- Holds the loose end of packing tape against a roller, and swings away so that a gloved packer can thread a new roll.
- Datum: pivot axis, at the middle of a 54 mm wide tape path; x to the back, y up.
- Pivot: 5 mm pin, in a handle slot 15 mm wide whose back face is 7 mm behind the axis. The handle's nose is 9.5 mm in radius round the pin.
- Roller: 35 mm across, 52 long, axis at (-36.8, 26.8). It is the closed stop.
- Return spring on the pin: 8.2 mm across, 10.2 long. One leg pushes on the guide with 54 to 83 N mm.
- Opening: at least 12 mm at the roller, stopped by the slot's back. The thumb comes from the side away from the frame.
- Thumb load: up to 20 N against the stop.
- The tape's sticky face is toward the guide.
- 100,000 a year, indoors, sometimes damp.

Adhesive faces this part, so it should touch the tape along a narrow line only. Two lips, bent 55 degrees, lie tangent to the roller, and tape slides under them both ways.

It is one folded piece of 1.52 mm S235 from a progressive die, zinc plated. Two ears, 14.2 mm over both, fit the slot and leave 11.2 mm between them for the spring. Their heels have a flat that meets the slot's back at 35 degrees, when the gap is about 16 mm. A toe on one ear stops the guide 3 degrees past closed if the roller is missing.

A tab of 6.5 x 7 mm stands out beside the 46 mm wide plate for the thumb. Pushing there also twists the 8.7 mm neck. At 20 N, bending and twist together give about 170 MPa, against 235 at yield. In 1.2 mm sheet it would be about 270, and the guide would stay bent. Rounded corners at the neck and a relief between the lips suit the die.

CAD program (FreeCAD, mm):

```python
"""Guide.

The origin is the brief's datum, but the axes follow the guide: x to the back along its plate, y across toward the frame,
z from the plate toward the pin. With the guide closed, x points 48 degrees below the brief's x.
"""

from math import acos, atan2, cos, degrees, hypot, radians, sin, tan
import FreeCAD as App
import Part
from FreeCAD import Vector


def turn(v, angle):
    """The vector turned about z."""
    c, s = cos(radians(angle)), sin(radians(angle))
    return Vector(v.x * c - v.y * s, v.x * s + v.y * c, 0)


PIVOT = Vector(-49.5, -76.5, 0)  # guide pin, in the nose of the handle; PIVOT and CHEEK are measured from the tape roll's axis, along the brief's x and y
CHEEK = Vector(-86, -48.5, 0)  # a point close to the roller's axis
RUNNING_PLAY = 0.3
SLOT_BACK = 7
POST = Vector(-0.3, -1.2, 0)  # from CHEEK to the roller's axis
ROLLER_D = 35
GUIDE_T, GUIDE_DROP, GUIDE_ANGLE, GUIDE_BEND_R = 1.52, 10.3, -48, 1.25
WING_W, WING_BACK, WING_R, CORNER_R, NECK_W, NECK_R, NECK_BACK, EAR_R = 46, -10.3, 3, 0.8, 14.2, 4, 1.2, 5.7
TAB_FRONT, TAB_BACK, TAB_L = -20, -13.5, 7
LIP_ANGLE, LIP_OVERRUN, LIP_GAP, LIP_RELIEF = 55, 2, 12, 1  # two lips lie tangent to the roller, so that tape slides under them both ways
GUIDE_OPEN, HEEL_FLAT, HEEL_R = 35, (8, 4), 1.5  # the heel's flat meets the slot's back between these depths under the pin
GUIDE_REST, TOE_H = -3, 4  # without the roller, the toe meets the slot's back at this angle and height
PIN_D = 5
ROLLER = CHEEK + POST
BEND_OUT = GUIDE_BEND_R + GUIDE_T
_roller = turn(ROLLER - PIVOT, -GUIDE_ANGLE)
_touch = _roller + turn(Vector(ROLLER_D / 2, 0, 0), LIP_ANGLE - 90)  # where the lips lie on the roller
_slant, _setback = (-GUIDE_DROP - _touch.y) / sin(radians(LIP_ANGLE)), BEND_OUT * tan(radians(LIP_ANGLE / 2))
GUIDE_FRONT = _touch.x + _slant * cos(radians(LIP_ANGLE)) + _setback  # the lips' bend starts here
GUIDE_LIP = _slant - _setback + LIP_OVERRUN
TOE = turn(Vector(SLOT_BACK - HEEL_R, TOE_H, 0), -GUIDE_ANGLE - GUIDE_REST)
HEEL = [turn(Vector(SLOT_BACK - HEEL_R, -depth, 0), -GUIDE_ANGLE - GUIDE_OPEN) for depth in HEEL_FLAT]


def polar(r, angle, x=0, z=0):
    """The point at this radius and angle from (x, z)."""
    return Vector(x + r * cos(radians(angle)), 0, z + r * sin(radians(angle)))


def belt_side(a, b):
    """The angle at which a belt leaves circle a (x, y, radius) for circle b, counter-clockwise."""
    (ax, ay, ra), (bx, by, rb) = a, b
    return degrees(atan2(by - ay, bx - ax) - acos((ra - rb) / hypot(bx - ax, by - ay))) % 360


def fillet_upright(shape, radius, chosen):
    """The shape with a fillet on its edges along z whose centres are chosen."""
    edges = [
        e for e in shape.Edges
        if abs(e.tangentAt(e.FirstParameter).z) > 0.999 and chosen(e.CenterOfMass)
    ]
    return shape.makeFillet(radius, edges)


def guide_plate():
    """The flat part of the guide: wings, thumb tab and the neck between the ears."""
    wing, neck = WING_W / 2, NECK_W / 2 - BEND_OUT
    outline = [
        (GUIDE_FRONT, wing), (GUIDE_FRONT, -wing), (TAB_FRONT, -wing), (TAB_FRONT, -wing - TAB_L),
        (TAB_BACK, -wing - TAB_L), (TAB_BACK, -wing), (WING_BACK, -wing), (WING_BACK, -neck),
        (NECK_BACK, -neck), (NECK_BACK, neck), (WING_BACK, neck), (WING_BACK, wing),
    ]
    points = [Vector(x, y, -GUIDE_DROP) for x, y in outline]
    plate = Part.Face(Part.makePolygon(points + points[:1])).extrude(Vector(0, 0, -GUIDE_T))
    plate = fillet_upright(plate, WING_R, lambda c: c.x > WING_BACK - 0.01 and c.y > wing - 0.01)
    plate = fillet_upright(plate, CORNER_R, lambda c: c.x > GUIDE_FRONT + 0.01 and c.y < 1 - wing)
    plate = fillet_upright(plate, NECK_R, lambda c: abs(c.x - WING_BACK) < 0.01 and abs(c.y) < neck + 0.01)
    relief = Part.makeBox(
        2 * LIP_RELIEF, LIP_GAP, GUIDE_T,
        Vector(GUIDE_FRONT - LIP_RELIEF, -LIP_GAP / 2, -GUIDE_DROP - GUIDE_T),
    )
    return plate.cut(fillet_upright(relief, CORNER_R, lambda c: True))


def guide_ear(side):
    """One ear with its heel, from the top of its bend. The one on the thumb's side has the toe."""
    foot = GUIDE_BEND_R - GUIDE_DROP
    toe = [(0, 0, EAR_R), (TOE.x, TOE.y, HEEL_R)] if side < 0 else []
    circles = [*((heel.x, heel.y, HEEL_R) for heel in HEEL), *toe, (0, 0, EAR_R)]
    sides = [-90, *(belt_side(a, b) for a, b in zip(circles, circles[1:])), 180]
    first, corner, last = Vector(-EAR_R, 0, foot), Vector(NECK_BACK, 0, foot), Vector(NECK_BACK, 0, foot + 1)
    edges = [Part.makeLine(first, corner), Part.makeLine(corner, last)]
    for (x, z, r), start, end in zip(circles, sides, sides[1:]):
        a, middle, b = (polar(r, angle, x, z) for angle in (start, (start + end) / 2, end))
        edges += [Part.makeLine(last, a), Part.Arc(a, middle, b).toShape()]
        last = b
    edges.append(Part.makeLine(last, first))
    ear = Part.Face(Part.Wire(edges)).extrude(Vector(0, -side * GUIDE_T, 0))
    ear = ear.cut(Part.makeCylinder((PIN_D + RUNNING_PLAY) / 2, GUIDE_T, Vector(0, 0, 0), Vector(0, -side, 0)))
    ear.translate(Vector(0, side * NECK_W / 2, 0))
    return ear


def guide_lip(side):
    """One lip, from the end of its bend"""
    lip = Part.makeBox(
        GUIDE_LIP, (WING_W - LIP_GAP) / 2, GUIDE_T,
        Vector(-GUIDE_LIP, LIP_GAP / 2 if side > 0 else -WING_W / 2, GUIDE_BEND_R),
    )
    lip = fillet_upright(lip, CORNER_R, lambda c: c.x < 0.01 - GUIDE_LIP)
    lip.rotate(Vector(0, 0, 0), Vector(0, 1, 0), -LIP_ANGLE)
    lip.translate(Vector(GUIDE_FRONT, 0, -GUIDE_DROP - BEND_OUT))
    return lip


def bend(a, b, height, angle):
    """A bend of the guide, from the plate's upper edge a to b, turning about a parallel axis at this height."""
    down = Vector(0, 0, -GUIDE_T)
    section = Part.Face(Part.makePolygon([a, b, b + down, a + down, a]))
    return section.revolve(Vector(a.x, a.y, height), b - a, angle)


ear_bend = bend(
    Vector(-EAR_R, NECK_W / 2 - BEND_OUT, -GUIDE_DROP),
    Vector(NECK_BACK, NECK_W / 2 - BEND_OUT, -GUIDE_DROP),
    GUIDE_BEND_R - GUIDE_DROP, 90,
)
lip_bend = bend(
    Vector(GUIDE_FRONT, WING_W / 2, -GUIDE_DROP),
    Vector(GUIDE_FRONT, LIP_GAP / 2, -GUIDE_DROP),
    -GUIDE_DROP - BEND_OUT, LIP_ANGLE,
)
folds = [lip_bend, ear_bend]
folds += [fold.mirror(Vector(0, 0, 0), Vector(0, 1, 0)) for fold in folds]
for side in (-1, 1):
    folds += [guide_lip(side), guide_ear(side)]
guide = guide_plate().multiFuse(folds).removeSplitter()

result = guide
Part.show(result)
```
